Front guide of a six-finger gripper. Z runs forward from its rear face.
- Six steel jaws, 60° apart from 0°, slide 6 mm outward on a floor at Z 9.5. Foot 10.94 wide and 6.94 high, neck 5.8 wide. Each fingertip is pulled inward with 50 N at Z 41.
- A 19 mm cone rises through the centre and pushes the jaws forward with up to 550 N in all.
- Behind: a 47.7 mm collar and a stop disc enter 2.5 mm.
- Three M3 screws pull it onto 5 mm pillars at radius 19 (90°, 210°, 330°), ends at Z 4.5.
- In front: a six-armed star, 6 thick, its top at Z 23.1, midway between the jaws. Arms 2 wide, 3.6 beyond radius 15, 6 mm pads at radius 21. It moves 5 mm forward. 2 mm pins at radius 25.5 hang 2.8 below its top.
- Each jaw's spring bears on an M2 headless screw standing at radius 23.2.
- 200 a year, greased.

The fingertips sit far above the jaws, so each jaw tips in its slot and the slot's length decides the friction. I keep the centre bore to 23 mm, which clears the cone by 2 mm all round and leaves 13.5 mm of slot out to the 50 mm outside.

The head is turned from 6061-T6, then milled. Three T-shaped cuts right across make all six slots, 11 × 7 below and 6 wide above, so opposite slots line up. The feet have 0.06 mm of play before coating. Hard anodising protects the soft aluminium from the steel jaws.

Between the slots six wedges remain. Three of them take the pillar screws' threads, where there is depth for 7 mm beyond the pillar seat. The floor under the slots is 7 mm thick, enough for a blind M2 hole whose plain mouth supports the screw's shank.

Pockets follow the star's arms with 0.25 mm of play at the sides and 0.1 mm below. Notches 2.8 mm wide clear the hanging pins.

CAD program (CadQuery, mm):

```python
"""Head."""

from math import cos, radians, sin, sqrt, tan
import cadquery as cq

OUTER_D = 50
JAWS = 6
HALF_PITCH = 180 / JAWS
JAW_ANGLES = [2 * HALF_PITCH * k for k in range(JAWS)]
BLADE_ANGLES = [a + HALF_PITCH for a in JAW_ANGLES]
LEAD_IN = 0.3
DRILL_POINT = 140
COARSE = {2: 0.4, 2.5: 0.45, 3: 0.5, 4: 0.7, 5: 0.8, 6: 1}  # ISO metric pitches
TAP_RUNOUT = 2  # pitches drilled beyond a blind thread
HEAD_Z, FACE_Z = 47, 70
HEAD_H = FACE_Z - HEAD_Z
NECK_W, FOOT_W, FOOT_H = 6, 11, 7  # the T-slots
JAW_Z = 56.5
HEAD_BORE = 23  # leaves each jaw 13 mm of slot at any opening
RECESS_D, RECESS_H = 48, 2.5  # takes the ring's collar and the stop
PILLAR_R, PILLAR_ANGLES = 19, BLADE_ANGLES[1::2]
PILLAR_D = 5
PILLAR_SEAT = 2
HEAD_SCREW_THREAD = 7
POCKET_PLAY, POCKET_FLOOR_PLAY = 0.25, 0.1  # round the star
NOTCH_W, NOTCH_DEPTH = 2.8, 3  # for the hanging pins at radius 25.5
JAW_H = 14
PIN_D = 2
SPRING_PIN_R = 23.2
SPRING_PIN_TAPPED = 5.1
PIN_SEAT_D, PIN_SEAT_DEPTH = 2.05, 2.4  # the plain mouth of each M2 hole, which takes the screw's shank
BLADE_Z = FACE_Z + 0.1
BLADE_SCREW_R = 21
STAR_T = 6
STAR_Z = BLADE_Z - STAR_T
ARM_ROOT_W = 2
ARM_W = 3.6
PAD_D = 6
ARM_FLARE_FROM, ARM_FLARE_TO, PAD_BLEND = 12, 15, 2.5


def polar(r, angle):
    return r * cos(radians(angle)), r * sin(radians(angle))


def point_length(d):
    return d / 2 / tan(radians(DRILL_POINT / 2))


def drilled_for(d, depth):
    """Depth of the core hole under a blind thread."""
    return depth + TAP_RUNOUT * COARSE[d]


def revolved(points):
    """A solid of revolution about Z, from (diameter, z) points."""
    return cq.Workplane("XZ").polyline([(d / 2, z) for d, z in points]).close().revolve(360, (0, 0), (0, 1))


def sink(d, depth):
    """A flat-bottomed hole down from the origin."""
    return cq.Workplane("XY").circle(d / 2).extrude(-depth)


def drill(d, depth):
    return revolved([(0, 0), (d, 0), (d, -depth), (0, -depth - point_length(d))])


def tap(d, depth):
    return sink(d, depth).union(drill(d - COARSE[d], drilled_for(d, depth)))


def lead_in(d):
    return revolved([(0, 0), (d + 2 * LEAD_IN, 0), (d, -LEAD_IN), (0, -LEAD_IN)])


def symmetric(points):
    """A whole outline from its half above the x axis."""
    return [(x, -y) for x, y in points] + [(x, y) for x, y in reversed(points) if y]


C = LEAD_IN
HEAD_OUTSIDE = [(OUTER_D - 2 * C, 0), (OUTER_D, C), (OUTER_D, HEAD_H)]
HEAD_INSIDE = [(RECESS_D + C, 0), (RECESS_D, C), (RECESS_D, RECESS_H), (HEAD_BORE + 2 * C, RECESS_H), (HEAD_BORE, RECESS_H + C), (HEAD_BORE, HEAD_H)]

slot_floor = JAW_Z - HEAD_Z
head = revolved(HEAD_OUTSIDE + HEAD_INSIDE[::-1])

# T-slots, each pair right across
slot = (
    cq.Workplane("XY")
    .workplane(offset=slot_floor)
    .box(2 * OUTER_D, FOOT_W, FOOT_H, centered=(True, True, False))
    .box(2 * OUTER_D, NECK_W, JAW_H, centered=(True, True, False))
)
for angle in JAW_ANGLES[:JAWS // 2]:
    head = head.cut(slot.rotate((0, 0, 0), (0, 0, 1), angle))

pin_hole = (
    tap(PIN_D, SPRING_PIN_TAPPED)
    .union(drill(PIN_SEAT_D, PIN_SEAT_DEPTH))
    .union(lead_in(PIN_D - LEAD_IN))
)
for angle in JAW_ANGLES:
    head = head.cut(pin_hole.translate((*polar(SPRING_PIN_R, angle), slot_floor)))

# Pockets for the star's arms, and notches for the hanging pins
root, wide, pad = ARM_ROOT_W / 2 + POCKET_PLAY, ARM_W / 2 + POCKET_PLAY, PAD_D / 2 + POCKET_PLAY
pocket_depth = FACE_Z - STAR_Z + POCKET_FLOOR_PLAY
blended = (ARM_FLARE_FROM, BLADE_SCREW_R - sqrt(pad**2 - wide**2))
pocket = (
    cq.Workplane("XY")
    .workplane(offset=HEAD_H)
    .polyline(symmetric([(0, root), (ARM_FLARE_FROM, root), (ARM_FLARE_TO, wide), (BLADE_SCREW_R, wide)]))
    .close()
    .extrude(-pocket_depth)
    .union(
        cq.Workplane("XY")
        .workplane(offset=HEAD_H)
        .center(BLADE_SCREW_R, 0)
        .circle(pad)
        .extrude(-pocket_depth)
    )
    .edges("|Z")
    .filter(lambda e: any(abs(e.Center().x - x) < 1e-4 for x in blended))
    .fillet(PAD_BLEND - POCKET_PLAY)
)
notch = (
    cq.Workplane("XY")
    .workplane(offset=HEAD_H)
    .center(OUTER_D / 2, 0)
    .rect(PAD_D, NOTCH_W)
    .extrude(-NOTCH_DEPTH)
)
for angle in BLADE_ANGLES:
    head = head.cut(pocket.rotate((0, 0, 0), (0, 0, 1), angle))
    head = head.cut(notch.rotate((0, 0, 0), (0, 0, 1), angle))

# Pillar seats, and threads for the head screws
pillar_hole = (
    sink(PILLAR_D, PILLAR_SEAT)
    .union(lead_in(PILLAR_D))
    .union(tap(3, PILLAR_SEAT + HEAD_SCREW_THREAD))
    .rotate((0, 0, 0), (1, 0, 0), 180)
)
for angle in PILLAR_ANGLES:
    head = head.cut(pillar_hole.translate((*polar(PILLAR_R, angle), RECESS_H)))

result = head
```
